This shell closes a toy robot's head from behind. Coordinates: x from the middle, y from the wheel axle (rear positive), z from the floor, in mm.

The styled surface is 90 wide and rounds off to y 46.5. The front shell, 2 thick, ends at y 2.5, and at y −13 above z 113 to 116. Its edge has an inner rebate for a lip. It offers four bosses for 2.3 × 8 screws (heads 4.4) at x ±20, z 80 and 115.5, ending at y −11. Screws are driven from the rear.

Trapped between the shells are ear pads (28.6 across, z 91.7; flange 32.2 at x ±38.4) and a crown pad (34 × 7, y −13; flange 37.6 × 10.6 at z 125.4).

The body clamps a neck of 20 × 16, centred at y 2.5, above a flange at z 58.3 to 60.3. Wires run through it.

A hose end, 7.4 across, is glued in at z 82, down to y 44, and may be pulled with 35 N. Yearly need: 200,000.

The screws have to reach bosses some 50 mm in front of the back surface. Long screws would be dear and would wander, so four tubes run forward through the shell instead. Each well is 4.9 mm across at its seat and widens to the rear by its draft. A floor of 1.4 mm with a 2.6 mm hole takes the head of a short screw.

The shell is injection moulded in ABS, 2 mm thick. A lip 1.1 mm long enters the front shell's rebate and hides any gap. Ribs and half-notches hold the pads' flanges, and half of the neck with its flange is part of the shell. On a visible wall of 2 mm, ribs thicker than about 1.2 mm, 60% of the wall, leave sink marks outside. Ribs that start at 1.4 mm with the tubes' draft of 0.6° would grow to 1.9 mm behind the ears and 2.1 mm under the crown. These start at 0.9 mm at the notches with a draft of 0.25°, which brings them to 1.1 mm and 1.2 mm. With so little draft, their slots in the mould's core must be polished along the pull.

The hose gets a collar, 10.6 mm across, with a socket 4.5 mm deep. Its glued area is π × 7.4 × 4.5 = 105 mm², so 35 N gives only 0.33 MPa.

A shallow slot in the back and a curved groove behind each ear are styling. The ear grooves lie across the mould's pull and need slides.

The part in FreeCAD (millimetres):

```python
"""Head rear."""

import math
import FreeCAD as App
import Part
from FreeCAD import Vector

WALL = 2.0
DRAFT = 0.6  # bosses and bores
GAP = 0.2  # between mouldings that lie in each other
SIDES = (1, -1)
X, Y, Z = Vector(1, 0, 0), Vector(0, 1, 0), Vector(0, 0, 1)
CLEAR_D = 2.6
WELL_D = 4.9
WELL_WALL = 1.15
WELL_FLOOR = 1.4
HEAD_Z = 92
HEAD_OUTLINE = [(0, 63), (14, 63.2), (25, 63.8), (33, 65.5), (39, 70.2), (42.6, 77.5), (44.5, 85.5), (45, 93),
                (44.4, 103), (42.5, 113.5), (39.6, 121), (33.8, 126.4), (25, 128.7), (14, 129.7), (0, 130)]
HEAD_ROWS = [(-46, 43.7, 64.1, 128.6, 0), (-38, 44, 63.85, 129.1, 0), (-30, 44.3, 63.6, 129.5, 0), (-21, 44.6, 63.3, 129.85, 0),
             (-13, 44.85, 63.1, 130, 0.1), (-5, 45.1, 62.9, 129.7, 0.6), (2.5, 45.25, 62.8, 129.1, 1.1), (10, 45, 63, 128.1, 1.3),
             (17, 44.5, 63.4, 126.6, 1.4), (24, 43.6, 64.1, 124.7, 1.4), (30, 42.2, 65.3, 122.4, 1.3), (35.5, 39.7, 67.4, 119.4, 1.2),
             (40, 35.8, 70.6, 115.4, 1), (43.3, 30, 75, 110.3, 0.8), (45.4, 22.5, 79.8, 105, 0.6), (46.5, 14, 85, 99.8, 0.4)]
CORNER_ZS = (120, 127)
HEAD_BACK = HEAD_ROWS[-1][0]
SEAM_Y, CROWN_Y, STEP_LOW, STEP_HIGH, STEP_R = 2.5, -13, 113, 116, 2.5  # the seam steps forward above the ears
LIP, LIP_PLAY = 1.1, 0.16
HEAD_SCREW_X = 20
HEAD_SCREWS, HEAD_SCREW_Y = [(s * HEAD_SCREW_X, z) for s in SIDES for z in (80, 115.5)], -11
EAR_Z = 91.7
EAR_D = 28.6
EAR_ROOT = 38.4
EAR_ARC_R, EAR_ARC_ANGLES, EAR_ARC = 18.3, (-42, 10), (1.2, 0.4)  # the groove behind each ear: wide, deep
PAD_FLANGE = 1.8
PAD_FLANGE_T = 1.2
EAR_RIBS = 6.5
CROWN_RIBS = 6.5
RIB_TIP, RIB_DRAFT = 0.9, 0.25  # the pads' ribs run far back, and must stay within 60% of the wall
CROWN = (34, 7)
CROWN_ROOT = 125.4
BACK_SLOT, BACK_SLOT_Z = (22, 3.5), 96
NECK_X, NECK_Y, NECK_WALL, NECK_FLANGE, NECK_ZS = 10, 8, 2.2, 2.5, (58.3, 60.3)
TAIL_END = 57.5
HOSE_Y = 48.5
HOSE_Z = 69
HOSE_BEND = 13
HOSE_D = 7.4
HOSE_LEG = 4.5
COLLAR_D = 10.6  # the hose's socket in the head


def slope(degrees):
    return math.tan(math.radians(degrees))


def span(middle, size):
    return middle - size / 2, middle + size / 2


def post(at, way, d, length):
    """A round post or hole that is d across at its start, and widens by the draft along way."""
    return Part.makeCone(d / 2, d / 2 + length * slope(DRAFT), length, at, way)


def along_y(us, vs, start, end, draft=DRAFT):
    """An oblong in x and z, standing at start, drawn back to end; it narrows by the draft."""
    (u0, u1), (v0, v1) = sorted(us), sorted(vs)
    inset = (end - start) * slope(draft)
    return Part.makeWedge(u0, start, v0, v0 + inset, u0 + inset, u1, end, v1, v1 - inset, u1 - inset)


def spline(points, knots):
    curve = Part.BSplineCurve()
    curve.interpolate(Points=points, PeriodicFlag=True, Parameters=knots)
    return Part.Wire([curve.toShape()])


def tangents(ring):
    return [(ring[(j + 1) % len(ring)] - p).normalize() + (p - ring[j - 1]).normalize() for j, p in enumerate(ring)]


def within(bound, features):
    """Ribs and bosses, cut off where they leave the bound."""
    return [solid for feature in features for solid in feature.common(bound).Solids]


HEAD_RING = HEAD_OUTLINE[::-1] + [(-x, z) for x, z in HEAD_OUTLINE[1:-1]]
HEAD_KNOTS = [0.0]
for a, b in zip(HEAD_RING, HEAD_RING[1:] + HEAD_RING[:1]):
    HEAD_KNOTS.append(HEAD_KNOTS[-1] + math.dist(a, b))


def head_ring(y, half, bottom, top, tuck):
    wide, low, high = max(x for x, _ in HEAD_OUTLINE), HEAD_OUTLINE[0][1], HEAD_OUTLINE[-1][1]
    points = []
    for x, z in HEAD_RING:
        rise = (top - HEAD_Z) / (high - HEAD_Z) if z > HEAD_Z else (bottom - HEAD_Z) / (low - HEAD_Z)
        reach = half - tuck if CORNER_ZS[0] < z < CORNER_ZS[1] else half
        points.append(Vector(x * reach / wide, y, HEAD_Z + (z - HEAD_Z) * rise))
    return points


def head_skin(inset):
    """A smooth solid through the head's rings of points, lying inset under them."""
    rings = [head_ring(*row) for row in HEAD_ROWS]
    wires, last = [], len(rings) - 1
    for i, ring in enumerate(rings):
        ways = [b - a for a, b in zip(rings[max(i - 1, 0)], rings[min(i + 1, last)])]
        points = [p + way.cross(about).normalize() * inset for p, way, about in zip(ring, ways, tangents(ring))]
        if i in (0, last):
            level = ring[0].y - (inset if i == last else 0)
            points = [Vector(p.x, level, p.z) for p in points]
        wires.append(spline(points, HEAD_KNOTS))
    return Part.makeLoft(wires, True, False, False, 8)


def behind_seam(overlap=0):
    """All that lies behind the head's stepped seam."""
    corners = [(SEAM_Y, 0), (120, 0), (120, 200), (CROWN_Y, 200), (CROWN_Y, STEP_HIGH), (SEAM_Y, STEP_LOW)]
    points = [Vector(-100, y - overlap, z - overlap) for y, z in corners]
    solid = Part.Face(Part.makePolygon(points + points[:1])).extrude(X * 200)
    step = [e for e in solid.Edges if abs(e.CenterOfMass.x) < 1 and HEAD_Z < e.CenterOfMass.z < STEP_HIGH + 1]
    return solid.makeFillet(STEP_R, step)


def head_ribs():
    """The ribs whose notches hold the flanges of ear and crown pads."""
    ears = [along_y((s * (EAR_ROOT - 2.3), s * 50), span(EAR_Z + k * EAR_RIBS, RIB_TIP), SEAM_Y + EAR_D * 0.4, HEAD_BACK - 8, -RIB_DRAFT)
            for s in SIDES for k in SIDES]
    crown = [along_y(span(s * CROWN_RIBS, RIB_TIP), (CROWN_ROOT - 2.2, 135), CROWN_Y + CROWN[1] / 4, 25, -RIB_DRAFT)
             for s in SIDES]
    return ears + crown


def neck():
    """Half of the neck and of its flange, which the body closes round."""
    collar = along_y((-NECK_X, NECK_X), (NECK_ZS[0] + 0.5, HEAD_OUTLINE[0][1] + 0.6), SEAM_Y, SEAM_Y + NECK_Y)
    flange = along_y(span(0, 2 * (NECK_X + NECK_FLANGE)), NECK_ZS, SEAM_Y, SEAM_Y + NECK_Y + NECK_FLANGE)
    return [collar, flange]


def head_notches():
    """Openings that lie in the seam: ears, crown, and the cable way in the neck."""
    play, cuts = GAP / 2, []
    for s in SIDES:
        root = Vector(s * (EAR_ROOT - play), SEAM_Y, EAR_Z)
        for d, length in ((EAR_D + GAP, 12), (EAR_D + 2 * PAD_FLANGE + GAP, PAD_FLANGE_T + GAP)):
            # turned so that the cylinder's own seam edge lies in the open front
            cuts.append(Part.makeCylinder(d / 2, length, root, X * s).rotated(root, X * s, 90))
    for more, top in ((GAP, 135), (GAP + 2 * PAD_FLANGE, CROWN_ROOT + PAD_FLANGE_T + play)):
        wide, deep, low = CROWN[0] + more, CROWN[1] + more, CROWN_ROOT - play
        box = Part.makeBox(wide, deep, top - low, Vector(-wide / 2, CROWN_Y - deep / 2, low))
        upright = [e for e in box.Edges if e.BoundBox.ZLength > (top - low) / 2]
        cuts.append(box.makeFillet(2, upright))
    cuts.append(along_y(span(0, 2 * (NECK_X - NECK_WALL)), (NECK_ZS[0] - 1, 68), SEAM_Y - 2, SEAM_Y + NECK_Y - NECK_WALL))
    return cuts


def ear_arc(side):
    """The curved groove behind an ear, from its floor outward."""
    start, end = EAR_ARC_ANGLES
    middle, half = (start + end) / 2, EAR_ARC[0] / 2
    inner, outer = EAR_ARC_R - half, EAR_ARC_R + half

    def at(r, degrees, beyond=0):
        c, s = math.cos(math.radians(degrees)), math.sin(math.radians(degrees))
        return Vector(side * EAR_ROOT, SEAM_Y + r * c - beyond * s, EAR_Z + r * s + beyond * c)

    arcs = [Part.Arc(at(outer, start), at(outer, middle), at(outer, end)),
            Part.Arc(at(outer, end), at(EAR_ARC_R, end, half), at(inner, end)),
            Part.Arc(at(inner, end), at(inner, middle), at(inner, start)),
            Part.Arc(at(inner, start), at(EAR_ARC_R, start, -half), at(outer, start))]
    face = Part.Face(Part.Wire([arc.toShape() for arc in arcs]))
    return face.extrude(X * (side * (70 - EAR_ROOT))).cut(head_skin(EAR_ARC[1]))


def screw_wells(places, seat):
    """The wells through which screws reach their seats from behind."""
    return [post(Vector(x, seat, z), Y, WELL_D, TAIL_END + 5 - seat) for x, z in places]


def hose_socket(z):
    return post(Vector(0, HOSE_Y - HOSE_LEG, z), Y, HOSE_D + 0.1, HOSE_LEG + 2)


def back_slot():
    """The shallow slot in the head's back."""
    y, r = HEAD_BACK + 1, BACK_SLOT[1] / 2
    x = BACK_SLOT[0] / 2 - r
    low, high = BACK_SLOT_Z - r, BACK_SLOT_Z + r
    sides = [Part.LineSegment(Vector(-x, y, low), Vector(x, y, low)),
             Part.Arc(Vector(x, y, low), Vector(x + r, y, BACK_SLOT_Z), Vector(x, y, high)),
             Part.LineSegment(Vector(x, y, high), Vector(-x, y, high)),
             Part.Arc(Vector(-x, y, high), Vector(-x - r, y, BACK_SLOT_Z), Vector(-x, y, low))]
    return Part.Face(Part.Wire([side.toShape() for side in sides])).extrude(Y * -1.5)


shell = head_skin(0).common(behind_seam())
shell = shell.fuse(head_skin((WALL + LIP_PLAY) / 2).common(behind_seam(LIP)))
shell = shell.cut(head_skin(WALL))
tubes = [post(Vector(x, HEAD_SCREW_Y, z), Y, WELL_D + 2 * WELL_WALL, 60) for x, z in HEAD_SCREWS]
shell = shell.fuse(within(head_skin(WALL * 0.7), head_ribs() + tubes))
shell = shell.fuse(neck())
shell = shell.fuse(post(Vector(0, HOSE_Y, HOSE_Z + HOSE_BEND), -Y, COLLAR_D, HOSE_LEG + WALL))
shell = shell.cut(hose_socket(HOSE_Z + HOSE_BEND))
shell = shell.cut(screw_wells(HEAD_SCREWS, HEAD_SCREW_Y + WELL_FLOOR))
shell = shell.cut([Part.makeCylinder(CLEAR_D / 2, 2 * WELL_FLOOR, Vector(x, HEAD_SCREW_Y, z), Y) for x, z in HEAD_SCREWS])
shell = shell.cut(back_slot())
shell = shell.cut(head_notches() + [ear_arc(s) for s in SIDES])

result = shell.removeSplitter()
Part.show(result)
```
